Design the positive plate on which a wet blotting stack lies. It carries 0.5 A in buffer with up to 20% methanol, gives off oxygen, and must not dissolve. 

Datum: the plate's middle. Stacks reach 140×160 mm and press with 23 N; a 10 N roller passes over them. The plate drops into a tray recess of 179.6×193.6 mm, 0.7 mm deep, and is pinched 0.1 mm by a frame with a 166×176 mm window. Ribs about 2.2 mm wide support it along y ±9.5, ±28.6, ±47.6 and ±66.7, and along x ±22.2; gas openings must miss them. Two round walls of the tray, 29.2 mm across outside and centred on (±79, 38.1), also touch the plate's underside. A contact pin with a 6 mm head is welded in at (−79, 38.1).

Quantity: 1,500 a year.

Titanium with a platinum skin survives as a wet anode, where stainless steel would dissolve. Because the skin costs by area, the plate stops just beyond the window: 178×192 mm, with 0.8 mm of play all round in the recess. The 0.7 mm recess and 0.1 mm pinch call for 0.8 mm sheet.

Gas leaves through 567 holes of 3.2 mm, 21×27 at 6.35 mm pitch. The ribs fall midway between rows, so they cover none when the plate is centred. But they clear the holes by only 0.5 mm, and the play lets the plate sit 0.8 mm off, with holes 0.3 mm over the ribs. So at assembly it must be shifted until no rib shows through the holes, before the frame is screwed tight. The tray's two round walls each reach 0.7 mm under one hole, at (±63.5, 38.1); about 85% of it stays open, which is enough for the gas. A cluster tool in a turret punch makes such a grid quickly, and the 3.15 mm webs, nearly four times the thickness, keep the sheet flat enough to punch.

The margins are plain, 24 mm at the sides and 12 mm at the ends. The frame grips there, and the pin gets solid metal round its 6.1 mm hole. Platinising comes after welding, so the joint is covered too.

CAD program (build123d, mm):

```python
"""Anode."""

from build123d import *

ANODE_SIZE = (178, 192)
ANODE_T = 0.8
ANODE_HOLE, ANODE_PITCH, ANODE_GRID = 3.2, 6.35, (21, 27)
TERMINAL = (-79, 6 * ANODE_PITCH)
TERMINAL_D = 6


def grid(pitch, count, y=0):
    return [((i - (count[0] - 1) / 2) * pitch[0], y + (j - (count[1] - 1) / 2) * pitch[1]) for j in range(count[1]) for i in range(count[0])]


def box_outline(x0, x1, y0, y1, radius=0):
    with BuildSketch() as outline:
        with Locations(((x0 + x1) / 2, (y0 + y1) / 2)):
            Rectangle(abs(x1 - x0), abs(y1 - y0))
        if radius:
            fillet(outline.vertices(), radius)
    return outline.sketch


def perforated(outline, holes, thickness):
    wires = [Wire.make_circle(d / 2, Plane((x, y, 0))) for d, places in holes for x, y in places]
    return Solid.extrude(Face(outline.face().outer_wire(), wires), (0, 0, thickness))


w, d = ANODE_SIZE
holes = [(ANODE_HOLE, grid((ANODE_PITCH, ANODE_PITCH), ANODE_GRID)), (TERMINAL_D + 0.1, [TERMINAL])]

result = perforated(box_outline(-w / 2, w / 2, -d / 2, d / 2), holes, ANODE_T)
```
